On each side of a load-carrying robot, a rocking arm shares up to 7 kN from its pivot between a drive wheel 180 mm ahead and a castor 280 mm behind, which trails up to 25 mm further. Measured from the pivot axis, the drive's mounting pad has its top 76 mm up; it is 11 mm thick, with a 40.4 mm slot for the arm centred over the axle. The castor's pad, 110 mm square with a 65 mm slot open toward the pivot, lies from 35 to 44.5 mm up. The pin is 25.01 mm, pressed in. Rubber buffers at ±46 mm, 30 mm wide with tops 40.5 mm down, must touch at 1.5°. Steel ribs must stop the swing at 3°: one 80 mm ahead, top 33.4 mm down; one 79 mm behind, top 11.2 mm down. The 50 mm wide tyre starts 13 mm outside the arm's mid-plane, the fixed sheet guard over it 12 mm outside, and covers lie 144 mm above the pivot. 800 a year, indoors.

A flat upright profile joins the pivot and both pads. It is laser-cut from 19.05 mm S355, which leaves 3.5 mm to the tyre and 2.5 mm to its guard.

The arm arches over the drive with 50 mm of depth and narrows to 35 mm just ahead of the castor pad. The wheel's 4.4 kN on 86 mm gives 378 N m, or 48 MPa; its 38 mm offset adds 36 MPa of twist. The castor's 2.6 kN on 100 mm, 20 mm ahead of its pad, gives 260 N m, or 67 MPa, a fifth of the steel's yield. Radii of 20 mm lead into both necks.

A tab enters the drive pad and the other end runs into the castor pad's slot, so both pads are located before welding. The flat heel, 38.9 mm under the pivot, meets the buffers at 1.5°. Two sloped toes lie flat on the ribs at 3°.

The 24.97 mm pin hole is drilled and reamed after welding, which would distort it; it grips the pin by 0.04 mm.

The part in build123d (millimetres):

```python
"""Rocker arm. Flat about its pivot: x runs rearward, y upward."""

import math
from build123d import *

FLOOR = 33
BED_PLATE = 9.53
REAR_RIB = (9.525, 50.8)
SEAT_RIB = (12.7, 28.575)
SLOT_PLAY = 0.4
WHEEL_D = 200
AXLE_Z = WHEEL_D / 2
TRAVEL_BOX = (90, 120)
GEARBOX_PAD_T = 11
ARM_T = 19.05
PLATE_T = 9.53
PIVOT_Y, PIVOT_Z, SWING = 180, 95, 3
CASTER_NECK = 37
GEARBOX_NECK = 50
ARM_EYE = 46
ARM_CORNER, ARM_THROAT = 12, 20  # radii of an arm's corners, and of those that lead to a pad
ARM_NOSE, ARM_TAB = (30, 12), (40, 8)  # an arm is let into each pad: its nose ends on top of a castor's, its tab in the edge of a gearbox's
PAD_SLOT, PAD_RECESS = 65, 3  # the recess in a castor pad's slot takes the lower welds
ROCKER_TOE = (70, 90)
REAR_CASTER_Y = 460
CASTER_H = 130
CASTER_PLATE = 110
PIN_HOLE = 24.97
BUFFER_D, BUFFER_H, BUFFER_REACH, BUFFER_SWING, HEEL_HALF = 30, 12, 46, 1.5, 62  # a buffer cushions the second half of the swing
LEAD_IN = 0.5
DOWN = (Align.CENTER, Align.CENTER, Align.MAX)


def circles(points, diameter):
    with Locations(*points):
        Circle(diameter / 2, mode=Mode.SUBTRACT)


def sink(diameter, plane, at=((0, 0),)):
    """Countersinks of 90 degrees in the face that this plane lies in."""
    with Locations(plane), Locations(*at):
        Cone(0, diameter / 2, diameter / 2, align=DOWN, mode=Mode.SUBTRACT)


def top_at(z):
    return Plane.XY.offset(z)


HEEL = (PIVOT_Z - FLOOR - BED_PLATE - BUFFER_H - (BUFFER_REACH + BUFFER_D / 2) * math.sin(math.radians(BUFFER_SWING))) / math.cos(math.radians(BUFFER_SWING))


def toe(z, *places):
    """Corners of an arm's underside, which lies flat on steel of this height at the end of the swing."""
    return [(x, (z - PIVOT_Z + abs(x) * math.sin(math.radians(SWING))) / math.cos(math.radians(SWING))) for x in places]


def caster_end(x):
    """Corners of an arm over the castor at x, from its underside round to its back; it runs on at full depth into the pad's slot."""
    edge, under, pad = x - CASTER_PLATE / 2, CASTER_H + PAD_RECESS - PIVOT_Z, CASTER_H + PLATE_T - PIVOT_Z
    step, tip = edge + PAD_SLOT - SLOT_PLAY, x + ARM_NOSE[0]
    return [(edge - ARM_THROAT, under), (step, under), (step, pad), (tip, pad), (tip, pad + ARM_NOSE[1]), (edge, under + CASTER_NECK)]


def corners_of(sketch, points):
    return [sketch.vertices().sort_by_distance((x, y, 0))[0] for x, y in points]


wheel, gearbox, tab = -PIVOT_Y, AXLE_Z + TRAVEL_BOX[1] / 2 + GEARBOX_PAD_T - PIVOT_Z, ARM_TAB[0] / 2
throat, end = (wheel + 86, gearbox), caster_end(REAR_CASTER_Y - PIVOT_Y)
front_toe, rear_toe = toe(FLOOR + SEAT_RIB[1], -ROCKER_TOE[1], -ROCKER_TOE[0]), toe(FLOOR + REAR_RIB[1], HEEL_HALF, ROCKER_TOE[1])
back = [(-12, ARM_EYE), (wheel + 100, gearbox + GEARBOX_NECK), (wheel + 55, gearbox + GEARBOX_NECK)]
with BuildPart() as arm:
    with BuildSketch(top_at(-ARM_T / 2)) as profile:
        Polygon((wheel - 50, gearbox), (wheel - tab, gearbox), (wheel - tab, gearbox - ARM_TAB[1]), (wheel + tab, gearbox - ARM_TAB[1]), (wheel + tab, gearbox), throat,
                *front_toe, (-HEEL_HALF, -HEEL), (HEEL_HALF, -HEEL), *rear_toe, *end, *back, (wheel - 50, gearbox + ARM_NOSE[1]), align=None)
        fillet(corners_of(profile, [throat, end[0], end[-1], *back]), ARM_THROAT)
        fillet(corners_of(profile, [front_toe[1], rear_toe[0]]), ARM_CORNER)
        circles([(0, 0)], PIN_HOLE)
        circles([(-52, 8)], 40)
    extrude(amount=ARM_T)
    sink(PIN_HOLE + 2 * LEAD_IN, top_at(ARM_T / 2))

result = arm.part
```
